A vacuum robot's roller needs a soft working surface that beats and sweeps dirt from floors and rugs toward a suction throat behind the middle of the roller. It covers a rigid ABS tube, 18 mm in diameter and 159.8 mm long, whose axis runs 19 mm above the floor at 1,300 rpm in a housing with 19.6 mm of free radius, turning as if it rolled forward. The drive can give 0.19 N m before it cuts out, hair and grit are usual, and 300,000 are needed a year.

Fins sweep without holding hair as bristles do, so I use six rubber ones. Their tips are at 19 mm radius, just on the floor, and clear the housing by 0.6 mm.

Each fin twists by 60 degrees from the middle to either end. That equals the spacing of six fins, so along each half some fin always touches the floor and the roller doesn't thump. The two halves mirror each other in a chevron. The ends lead in the direction of turning, so contact runs inward and herds dirt to the throat.

That holds only one way round. The drive's tongue fits a slot, 2.1 mm deep, in the roller's left end. With that slot in both ends, the roller could also go in end for end after cleaning, and the fins would then drive dirt outward. So I ask the designer of the roller's ends for a separate right end, as long as the left one but solid where the slot would be. The tongue then stops a reversed roller at least 5 mm below its seat. The slot lies beyond the sleeve, whose shape doesn't depend on it.

The plain end must go on the tube's right, or the roller would fit only the wrong way round. The fixture for pressing on the ends therefore has a cradle that follows the chevron, and takes the roller only one way.

The fins are about 2 mm thick at the root and 1.3 mm at the tip, and bend over a hard object. A 1.7 mm skin joins them round the tube.

I mould TPE straight over the ABS tube, which saves fitting and glue. The mould parts along the axis, and the twisted fins are soft enough to strip out.

The model, in CadQuery:

```python
"""Roller sleeve: the origin is in the middle of the tube's axis, and z runs along it to the robot's left."""

import math
import cadquery as cq


def polar(r, angle):
    return r * math.cos(math.radians(angle)), r * math.sin(math.radians(angle))


ROLLER_R = 19
ROLLER_HALF = 82
FINS = 6
FIN_TWIST = 60

CORE_D = 18
CORE_HALF = ROLLER_HALF - 2.1

root, step = CORE_D / 2 + 1.7, 360 / FINS
profile = cq.Workplane("XY").moveTo(*polar(root, -5.5))
for a in (k * step for k in range(FINS)):
    profile = (
        profile.lineTo(*polar(ROLLER_R, a - 2))
        .lineTo(*polar(ROLLER_R, a + 2))
        .lineTo(*polar(root, a + 5.5))
        .threePointArc(polar(root, a + step / 2), polar(root, a + step - 5.5))
    )

sleeve = (
    profile.close()
    .twistExtrude(CORE_HALF, FIN_TWIST)
    .mirror("XY", union=True)  # the fins meet in a chevron; the roller's end without a slot goes on at -z
    .cut(cq.Workplane("XY").circle(CORE_D / 2).extrude(ROLLER_HALF, both=True))
)

result = sleeve
```
